We need the lid over a steering servo's gears; it also carries the mounting ears. Datum: centre of the closed case's base, X lengthwise, Z up, mm; axes at Y 0.
- Joint Z 27.6: outline 40.2x19.8, spigot 37.8x17.4x1.2 entering, gasket 0.5x1.25 round it; guide tongues at X 13.3 reach Z 31.
- Screws from below: four Ø1.7 at ±17.3, ±7.1, tips Z 33.7.
- Output, X −10: wheel Ø16.9 to Z 33.2; bearing 6x10x2.5 from Z 36.1, 190 N radial; seal cord 0.8 above it on a Ø6 journal; horn above Z 41.4.
- Stop pin on the output: Ø2, radius 6, tip Z 35.8; stops 95° either side of −X, 245 N.
- Gear pins: X 0.75 and 9.75, bushes Ø3.6x1.7 from Z 36.1, 160 N. Wheel Ø14.7 at X 0.75, up to Z 36.
- Chassis face Z 28.3: four Ø4.5 holes, 48.5x10, open outward.
- Label 10.4x16.6.
Hose-proof, 1.47 N·m into the chassis, 30,000 a year.

Bearing, gear pins, stops and ears all load this piece, so it is injection moulded in PA6-GF30, with a roof 1.2 thick and 0.5° draft.

The roof lies at 37.8, but the bearing ends at 38.6. A conical boss rises to 40.4 and takes the bearing, the seal's gland and a lip over it. On its 10 x 2.5 seat, 190 N is only 7.6 MPa.

The bushes end at 37.8, level with the roof, and would break through it. A raised pad, up to 38.8, and a bump over the centre pin keep both holes blind and dry. The pad also carries the label in a shallow recess.

The stops are two wedges that lean on the side walls, each with a round seat for the pin. A plain face would give line contact; the seat brings 245 N down to about 85 MPa. They are cored against sinks.

The ears are 2 thick, with a coved root and a 1.4 rib where they bend.

CAD program (build123d, mm):

```python
"""Top case."""

from collections import namedtuple
from math import radians, tan
from build123d import *

CASE_L, CASE_W, CASE_R = 40.6, 20.2, 1.2  # at the lower seam
DRAFT = 0.5
LOWER_SEAM, UPPER_SEAM, SEAM_BREAK = 6.3, 27.6, 0.15
WALL, FLOOR, INSIDE_R = 1.2, 1.4, 0.4
SPIGOT_L = 37.8
SPIGOT_W = 17.4
SPIGOT_R = 1.5
SPIGOT_H = 1.2
SPIGOT_PLAY = 0.05
GLAND_W = 0.75
GLAND_H = 1.0
GROOVE = 0.6
LEAD_IN = 0.3
SCREW_X = 17.3
SCREW_Y = 7.1
SCREW_L = 32
SCREW_PILOT = 1.4
POST_R = 2.1
NOTCH_DEPTH = 1.7
ROOF, ROOF_R = 37.8, 0.5
NOSE_X, NOSE_Z = -17.2, 35.8
SHOULDER_X, SHOULDER_Z = 5.3, 34.7
PAD_FROM, PAD_TO, PAD_W, PAD_TOP, PAD_RAMP = 0.8, 12.6, 17.8, 38.8, 45
PLINTH_FROM, PLINTH_TOP, BUMP_D = -0.8, 38.1, 5.2
LABEL_X = 6.8
LABEL_L = 10.4
LABEL_W = 16.6
LABEL_RECESS = 0.15
FILM = 0.1
BOSS_FOOT_D, BOSS_D, BOSS_Z, RIM_D, BOSS_TOP, BOSS_BLEND = 15, 11.6, 39.9, 10, 40.4, 1.2
EAR_Z, EAR_T, EAR_SPAN, EAR_W, EAR_R, EAR_BLEND = 28.3, 2, 54.8, 17.8, 0.5, 0.6
HOLE_PITCH_X, HOLE_PITCH_Y, HOLE_D, SLOT_W = 48.5, 10, 4.5, 2.4  # standard servo mounting pattern
RIB_T, RIB_H, RIB_END, RIB_R = 1.4, 1.6, 26.5, 0.4
Teeth = namedtuple("Teeth", "module count shift angle topping", defaults=[0])  # topping: turned off the tips
FIRST_PINION, SECOND_WHEEL = Teeth(0.3, 11, 0.4, 20, 0.02), Teeth(0.3, 49, -0.4, 20)
THIRD_PINION, OUTPUT_WHEEL = Teeth(0.5, 11, 0.1, 25), Teeth(0.5, 32, -0.1, 25)
END_PLAY = 0.1
OUTPUT_X = -10
CENTRE_X = OUTPUT_X + OUTPUT_WHEEL.module * (OUTPUT_WHEEL.count + THIRD_PINION.count) / 2
SECOND_X = CENTRE_X + SECOND_WHEEL.module * (SECOND_WHEEL.count + FIRST_PINION.count) / 2
GEAR_ROOM = 0.25
BUSH_D, BUSH_L, BUSH_Z, BUSH_BOSS_D, BUSH_GRIP = 3.6, 1.7, 36.1, 5.6, 0.03
EDGE = 0.1
OUTPUT_Z = 27.4
COLLAR_TOP = 8.6
STOP_R = 6
STOP_D = 2
LUG_Z, LUG_WRAP, LUG_RADIAL, LUG_BACK, LUG_CORE_D, LUG_CORE_AT = 33.6, 0.3, (4.7, 9.7), (3.6, 8.3), 2.2, (7.6, 3.5)  # 245 N at stall
TRAVEL = 95  # each way to the stops
Bearing = namedtuple("Bearing", "bore outside width race")
UPPER_BEARING = Bearing(6, 10, 2.5, 0.5)
SHAFT_RING_SEAT_D = 7.25
SHAFT_RING_SEAT_H = 1.0
SHAFT_HOLE = 6.3
ABUTMENT_D, ABUTMENT_H = 8.8, 0.1  # the top case's shoulder meets the outer ring only
BEARING_GRIP = 0.04
SLOPE = tan(radians(DRAFT))
TOP_L, TOP_W = (size - 2 * SLOPE * (UPPER_SEAM - LOWER_SEAM) for size in (CASE_L, CASE_W))
ROOM_L, ROOM_W, ROOM_R = SPIGOT_L + 2 * SPIGOT_PLAY, SPIGOT_W + 2 * SPIGOT_PLAY, SPIGOT_R + SPIGOT_PLAY
CEILING = ROOF - WALL
UPPER_BEARING_Z = OUTPUT_Z + COLLAR_TOP + END_PLAY
SHAFT_RING_TOP = UPPER_BEARING_Z + UPPER_BEARING.width + SHAFT_RING_SEAT_H
PINS = [(CENTRE_X, 0), (SECOND_X, 0)]
CORNERS = [(x, y) for x in (-SCREW_X, SCREW_X) for y in (-SCREW_Y, SCREW_Y)]
ON_BASE = (Align.CENTER, Align.CENTER, Align.MIN)
HANGING = (Align.CENTER, Align.CENTER, Align.MAX)


def level(z):
    return Plane.XY.offset(z)


def tip_radius(teeth):
    return teeth.module * (teeth.count / 2 + 1 + teeth.shift) - teeth.topping


def section(points, plane=Plane.XZ):
    """A closed polygon on an upright plane, to revolve or to extrude."""
    with BuildSketch(plane) as sketch:
        with BuildLine():
            Polyline(*points, close=True)
        make_face()
    return sketch.sketch


def upright(x, y=0):
    return Plane(origin=(x, y, 0), x_dir=(1, 0, 0), z_dir=(0, -1, 0))


def axis_at(x, y=0):
    return Axis((x, y, 0), (0, 0, 1))


def roof_waste(drop):
    """What lies over the roof line (nose, flat, shoulder), lowered by drop."""
    end = TOP_L / 2
    nose = NOSE_Z - (ROOF - NOSE_Z) / (end + NOSE_X)
    shoulder = SHOULDER_Z - (ROOF - SHOULDER_Z) / (end - SHOULDER_X)
    line = [(-end - 1, nose), (NOSE_X, ROOF), (SHOULDER_X, ROOF), (end + 1, shoulder), (end + 1, ROOF + 5), (-end - 1, ROOF + 5)]
    return section([(x, z - drop) for x, z in line])


def roof_rim(block):
    """The edges where the roof meets the walls."""
    roof = [face for face in block.faces() if face.normal_at().Z > 0.5]
    return [edge for face in roof for edge in face.edges() if sum(edge in other.edges() for other in roof) == 1]


def drafted(length, width, radius, start, end, at=((0, 0),), draft=DRAFT):
    """Blocks of that size at the height start, narrowing by the draft toward the height end."""
    with BuildPart() as blocks:
        with BuildSketch(level(start)):
            with Locations(*at):
                if radius == length / 2 == width / 2:
                    Circle(radius)
                elif radius:
                    RectangleRounded(length, width, radius)
                else:
                    Rectangle(length, width)
        extrude(amount=abs(end - start), taper=draft)
        if end < start:
            mirror(about=level(start), mode=Mode.REPLACE)
    return blocks.part


def peg(diameter, start, end, at, draft=DRAFT):
    return drafted(diameter, diameter, diameter / 2, start, end, at, draft)


def corner_posts(start, end, radius=POST_R, reach=5):
    """The four screw posts, filled out into the corners."""
    middles = [(x + reach * x / SCREW_X, y + reach * y / SCREW_Y) for x, y in CORNERS]
    return drafted(2 * (radius + reach), 2 * (radius + reach), radius, start, end, middles)


def seat(diameter, mouth, bottom, at, lead_in=LEAD_IN):
    """A straight bore from the height mouth to the height bottom, with its lead-in."""
    way, r = (1 if bottom > mouth else -1), diameter / 2
    points = [(0, mouth), (r + lead_in, mouth), (r, mouth + way * lead_in), (r, bottom), (0, bottom)]
    with BuildPart() as bores:
        for x, y in at:
            revolve(section(points, upright(x, y)), axis_at(x, y))
    return bores.part


def gland(seam):
    """The room of a gasket round a spigot: a groove below the seam and a rebate above it."""
    with BuildPart() as room:
        with BuildSketch(level(seam - GROOVE)):
            RectangleRounded(SPIGOT_L + 2 * GLAND_W, SPIGOT_W + 2 * GLAND_W, SPIGOT_R + GLAND_W)
            RectangleRounded(SPIGOT_L, SPIGOT_W, SPIGOT_R, mode=Mode.SUBTRACT)
        extrude(amount=GLAND_H)
    return room.part


def label_pad(inset=0):
    """The raised pad with its ramp, or with an inset the hollow under it."""
    foot, top, lean = SHOULDER_Z - 2, PAD_TOP - inset, 2
    edge = PAD_TO - inset * tan(radians(PAD_RAMP / 2))
    run = (top - foot) / tan(radians(PAD_RAMP))
    spread = (top - foot) * tan(radians(lean))
    with BuildPart() as pad:
        add(drafted(TOP_L / 2, PAD_W - 2 * inset + 2 * spread, 0, foot, top, [(PAD_FROM + inset - spread + TOP_L / 4, 0)], lean))
        extrude(section([(edge, top), (edge + run, foot), (TOP_L, foot), (TOP_L, top)]), amount=CASE_W, both=True, mode=Mode.SUBTRACT)
        if not inset:
            fillet([edge for edge in pad.edges() if edge.center().Z > foot + 1], LEAD_IN)
    return pad.part


def stop_lugs():
    """Two cored wedges that lean on the side walls, each with a round seat for the stop pin; the bearing passes between them."""
    (inner, outer), (short, long), face = LUG_RADIAL, LUG_BACK, STOP_D / 2 - LUG_WRAP
    with BuildPart() as lugs:
        with BuildSketch(level(LUG_Z)):
            with Locations(Pos(OUTPUT_X, 0) * Rot(0, 0, 180 - TRAVEL)):
                Polygon((inner, -face), (inner, -short), (outer, -long), (outer, -face), align=None)
                with Locations((STOP_R, 0)):
                    Circle(STOP_D / 2, mode=Mode.SUBTRACT)
                with Locations((LUG_CORE_AT[0], -LUG_CORE_AT[1])):
                    Circle(LUG_CORE_D / 2, mode=Mode.SUBTRACT)
            with Locations((OUTPUT_X, 0)):
                Circle(UPPER_BEARING.outside / 2 + EDGE, mode=Mode.SUBTRACT)
        extrude(amount=ROOF - LUG_Z)
        mirror(about=Plane.XZ)
    return lugs.part


def gear_room():
    """The inside of the top case: screw posts, stop lugs, bearing boss and bush bosses stand into it."""
    with BuildPart() as room:
        add(drafted(ROOM_L, ROOM_W, ROOM_R, UPPER_SEAM, ROOF))
        extrude(roof_waste(WALL), amount=CASE_W, both=True, mode=Mode.SUBTRACT)
        fillet(roof_rim(room.part), INSIDE_R)
        add(label_pad(FLOOR) & drafted(ROOM_L - 2, ROOM_W, 0, UPPER_SEAM, PAD_TOP))
        sweep_of_gear = peg(2 * (tip_radius(OUTPUT_WHEEL) + GEAR_ROOM), UPPER_SEAM, ROOF, [(OUTPUT_X, 0)])
        add(corner_posts(ROOF, UPPER_SEAM + SPIGOT_H) - sweep_of_gear, mode=Mode.SUBTRACT)
        add(stop_lugs(), mode=Mode.SUBTRACT)
        add(peg(UPPER_BEARING.outside + 2 * WALL, ROOF, UPPER_BEARING_Z, [(OUTPUT_X, 0)]), mode=Mode.SUBTRACT)
        add(peg(BUSH_BOSS_D, PAD_TOP, BUSH_Z, PINS), mode=Mode.SUBTRACT)
    return room.part


def ear_stiffeners():
    """The cove at the root of each ear, and the rib along it."""
    ear_top, wall, root = EAR_Z + EAR_T, TOP_L / 2 - EDGE, TOP_L / 2 - WALL / 2
    with BuildPart() as stiffeners:
        extrude(section([(root, EAR_Z), (RIB_END, EAR_Z), (RIB_END, ear_top), (root, ear_top + RIB_H)]), amount=RIB_T / 2, both=True)
        fillet(stiffeners.edges().sort_by(SortBy.LENGTH)[-2:], RIB_R)
        with BuildSketch(Plane.XZ):
            with Locations((root, ear_top)):
                Rectangle(wall + EAR_BLEND - root, EAR_BLEND, align=Align.MIN)
            with Locations((wall + EAR_BLEND, ear_top + EAR_BLEND)):
                Circle(EAR_BLEND, mode=Mode.SUBTRACT)
        extrude(amount=EAR_W / 2, both=True)
        mirror(about=Plane.YZ)
    return stiffeners.part


with BuildPart() as case:
    # Shell with its nose and shoulder
    add(drafted(TOP_L, TOP_W, CASE_R, EAR_Z, ROOF))
    extrude(roof_waste(0), amount=CASE_W, both=True, mode=Mode.SUBTRACT)
    fillet(roof_rim(case.part), ROOF_R)
    with BuildSketch(level(UPPER_SEAM)):
        RectangleRounded(TOP_L, TOP_W, CASE_R)
    extrude(amount=EAR_Z - UPPER_SEAM)
    chamfer(case.edges().group_by(Axis.Z)[0], SEAM_BREAK)
    # Shaft boss, blended into the roof and the nose
    flare, sunk = (BOSS_FOOT_D - BOSS_D) / 2 / (BOSS_Z - ROOF), ROOF - NOSE_Z
    boss = [(0, NOSE_Z), (BOSS_FOOT_D / 2 + flare * sunk, NOSE_Z), (BOSS_D / 2, BOSS_Z), (RIM_D / 2, BOSS_Z), (RIM_D / 2 - LEAD_IN, BOSS_TOP), (0, BOSS_TOP)]
    revolve(section(boss, upright(OUTPUT_X)), axis_at(OUTPUT_X))
    cone = case.faces().filter_by(GeomType.CONE).filter_by(lambda face: face.center().Z > NOSE_Z).sort_by(SortBy.AREA)[-1]
    fillet([edge for edge in cone.edges() if edge.center().Z < ROOF + EDGE], BOSS_BLEND)
    # Label pad, its plinth and the bump over the centre pin
    add(label_pad())
    add(drafted(2 * (PAD_FROM - PLINTH_FROM), PAD_W, LEAD_IN, ROOF, PLINTH_TOP, [(PAD_FROM, 0)]))
    add(peg(BUMP_D, ROOF, PAD_TOP, [(CENTRE_X, 0)], draft=10))
    with Locations((LABEL_X, 0, PAD_TOP)):
        Box(LABEL_L + 2 * FILM, LABEL_W + 2 * FILM, LABEL_RECESS, align=HANGING, mode=Mode.SUBTRACT)
    # Mounting ears with open slots, blended roots and rounded ribs
    with BuildSketch(level(EAR_Z)):
        RectangleRounded(EAR_SPAN, EAR_W, EAR_R)
        with GridLocations(HOLE_PITCH_X, HOLE_PITCH_Y, 2, 2):
            Circle(HOLE_D / 2, mode=Mode.SUBTRACT)
        with GridLocations(HOLE_PITCH_X + HOLE_D, HOLE_PITCH_Y, 2, 2):
            Rectangle(HOLE_D, SLOT_W, mode=Mode.SUBTRACT)
    extrude(amount=EAR_T)
    add(ear_stiffeners())
    # Inside: seats of the bearing, shaft ring and bushes, and pilot holes
    add(gear_room(), mode=Mode.SUBTRACT)
    add(gland(UPPER_SEAM), mode=Mode.SUBTRACT)
    shoulder = UPPER_BEARING_Z + UPPER_BEARING.width
    add(seat(UPPER_BEARING.outside - BEARING_GRIP, UPPER_BEARING_Z, shoulder, [(OUTPUT_X, 0)]), mode=Mode.SUBTRACT)
    add(seat(SHAFT_RING_SEAT_D, shoulder, SHAFT_RING_TOP, [(OUTPUT_X, 0)]), mode=Mode.SUBTRACT)
    with Locations((OUTPUT_X, 0, shoulder)):
        Cylinder(ABUTMENT_D / 2, ABUTMENT_H, align=ON_BASE, mode=Mode.SUBTRACT)
        Cylinder(SHAFT_HOLE / 2, BOSS_TOP - shoulder, align=ON_BASE, mode=Mode.SUBTRACT)
    add(seat(BUSH_D - BUSH_GRIP, BUSH_Z, BUSH_Z + BUSH_L, PINS), mode=Mode.SUBTRACT)
    for end, floor in ((-SCREW_X, CEILING - LEAD_IN), (SCREW_X, NOTCH_DEPTH + SCREW_L + 2 * LEAD_IN)):
        add(seat(SCREW_PILOT, UPPER_SEAM + SPIGOT_H, floor, [(end, -SCREW_Y), (end, SCREW_Y)]), mode=Mode.SUBTRACT)

result = case.part
```
